The encoder at the back of a servo motor needs a lid that keeps out water jets and carries the signal connector. Depth is measured backward from the lid's seat; x is sideways, y up from the shaft axis.

- Seat: flat face with a 2 mm O-ring. Its track lies 50.5 mm from the axis on most sides and rises to 55.5 mm at the top.
- Six M4 screws at (±57.5, 0), (±29, 52.5) and (±31, −50.5).
- Four 9 mm bolt recesses in the seat, on a 122 mm circle at 22.5° off the horizontal, are to be covered.
- Inside: a round board, 80 mm in diameter, at depth 15; its wire loop reaches depth 40.
- Receptacle facing up at depth 23: 38.1 mm square flange, 28.6 mm barrel, four self-sealing M3 screws on a 29.4 mm square. Its solder cups hang 13 mm below the flange and must clear the board by 5 mm.
- Room: depth 70, 140 mm square.
- Up to 112 °C; 2,500 a year.

A thin, closed box with a rim suits pressure die casting, here in A380. Walls start at 2.5 mm at the mouth. Draft is 1° outside and 1.5° inside, so the box releases from both halves of the die.

The box is 45 mm deep, which leaves 42.5 mm inside for the wire loop. The rim is an octagon, 126 mm across flats and 3 mm thick. It spans the O-ring and covers the bolt recesses.

The connector pad stands 58 mm above the axis. With the gasket under the flange, the solder cups end 5.8 mm outside the board's edge. A channel cores the pad from inside and leaves about 5 mm of metal, enough for M3 threads without a heavy lump. The tapped holes break through into the channel, so the screws must seal under their heads. The pad is cast 0.3 mm high at the back, rising with the draft to 1 mm at the rim, and milled flat for the gasket. The lower screw holes stand wider than the upper ones, so the lid fits only one way.

The model, in CadQuery:

```python
"""Encoder cover.

The seat lies at z = 0 and depth runs along -z. LENGTH, BODY_Z and REAR_Z are counted from the motor's mounting face.
"""

from math import cos, radians, tan
import cadquery as cq

DRAFT = 2
M4_CLEAR = 4.5
FRONT_L = 28
BODY_L = 156
BODY_Z = -FRONT_L - BODY_L
CORNER = 22.5
REAR_L = 43
REAR_Z = BODY_Z - REAR_L
LENGTH = 272
COVER_L = LENGTH + REAR_Z
COVER, COVER_R, COVER_EDGE_R, COVER_DRAFT = 103, 10, 7, 1
COVER_WALL, COVER_CORE_DRAFT = 2.5, 1.5
RIM, RIM_T, RIM_R, RIM_FILLET = 126, 3, 3, 1.5
PAD_W, PAD_TOP, PAD_R, PAD_EDGE_R, PAD_BLEND = 42, 58, 2, 5, 4
PAD_T, PAD_STOCK = 4.5, 0.3
PAD_L = COVER_L - 0.3  # the pad's round ends just short of the back face
PAD_AT = -250 - REAR_Z
COVER_SCREWS = [(57.5, 0), (29, 52.5), (-29, 52.5), (-57.5, 0), (-31, -50.5), (31, -50.5)]  # the lower pair stands wider: the cover fits one way
SOCKET_HOLES = 29.4
SOCKET_PORT = 29.5
SOCKET_SCREWS = [(u * SOCKET_HOLES / 2, v * SOCKET_HOLES / 2) for u, v in ((1, 1), (-1, 1), (-1, -1), (1, -1))]


def rearward(y=0, z=0):
    """Workplane that faces along -z."""
    return cq.Workplane(cq.Plane(origin=(0, y, z), xDir=(-1, 0, 0), normal=(0, 0, -1)))


def octagon(across, corner):
    return cq.Sketch().regularPolygon(across / 2 / cos(radians(CORNER)), 8, CORNER).vertices().fillet(corner)


def lean(length, angle=DRAFT):
    return abs(length) * tan(radians(angle))


def top_face(height, at):
    """Plane on which a receptacle sits."""
    return cq.Plane(origin=(0, height, at), xDir=(1, 0, 0), normal=(0, 1, 0))


def cover_skin():
    """The outside of the cover as cast, with stock and draft on the receptacle's pad."""
    depth, top = COVER_L - RIM_T, PAD_TOP + PAD_STOCK
    front = PAD_W / 2 + lean(RIM_T, COVER_DRAFT)
    back = PAD_W / 2 - lean(depth, COVER_DRAFT)
    drafted = (
        cq.Workplane("XZ")
        .polyline([(-front, 0), (front, 0), (back, -COVER_L), (-back, -COVER_L)])
        .close()
        .extrude(RIM, both=True)
    )
    pad = (
        cq.Workplane("YZ")
        .polyline([(0, -RIM_T), (top + lean(depth, COVER_DRAFT), -RIM_T), (top, -PAD_L), (0, -PAD_L)])
        .close()
        .extrude(PAD_W, both=True)
        .edges(cq.selectors.NearestToPointSelector((0, top, -PAD_L)))
        .fillet(PAD_EDGE_R)
        .intersect(drafted)
    )
    pad = (
        pad.edges()
        .filter(lambda e: abs(e.Center().x) > 1 and e.Center().y > 1 and e.Center().z < -RIM_T - 1)
        .fillet(PAD_R)
    )
    blend_right, blend_left = (
        cq.selectors.NearestToPointSelector((way * PAD_W / 2, COVER / 2, PAD_AT)) for way in (1, -1)
    )
    cover = (
        rearward(z=-RIM_T)
        .placeSketch(octagon(COVER, COVER_R))
        .extrude(depth, taper=COVER_DRAFT)
        .faces("<Z")
        .edges()
        .fillet(COVER_EDGE_R)
        .union(pad)
        .edges(blend_right + blend_left)
        .fillet(PAD_BLEND)
        .union(rearward().placeSketch(octagon(RIM, RIM_R)).extrude(RIM_T, taper=DRAFT))
    )
    rim_back = cover.faces("|Z").faces(">Z[-2]").val()
    return cover.newObject(rim_back.innerWires()[0].Edges()).fillet(RIM_FILLET)


def cover_room():
    """The inside of the cover, with a channel that cores the pad."""
    width, height = PAD_W - 2 * COVER_WALL, PAD_TOP - PAD_T
    channel = (
        rearward(y=height / 2)
        .placeSketch(cq.Sketch().rect(width, height).vertices().fillet(PAD_R))
        .extrude(COVER_L - COVER_WALL, taper=COVER_CORE_DRAFT)
        .faces("<Z")
        .edges()
        .fillet(0.8)
    )
    return (
        rearward()
        .placeSketch(octagon(COVER - 2 * COVER_WALL, COVER_R - COVER_WALL))
        .extrude(COVER_L - COVER_WALL, taper=COVER_CORE_DRAFT)
        .faces("<Z")
        .edges()
        .fillet(COVER_EDGE_R - COVER_WALL)
        .union(channel)
    )


pad_stock = cq.Workplane("XY", origin=(0, PAD_TOP, -RIM_T - COVER_L)).box(
    COVER, RIM / 2, COVER_L, centered=(True, False, False)
)
socket = cq.Workplane(top_face(PAD_TOP, PAD_AT))

result = (
    cover_skin()
    .cut(cover_room())
    .cut(pad_stock)
    .copyWorkplane(cq.Workplane("XY"))
    .pushPoints(COVER_SCREWS)
    .hole(M4_CLEAR, RIM_T)
    .cut(socket.circle(SOCKET_PORT / 2).extrude(-2 * PAD_T))
    .cut(socket.pushPoints(SOCKET_SCREWS).circle(3 / 2).extrude(-2 * PAD_T))
)
```
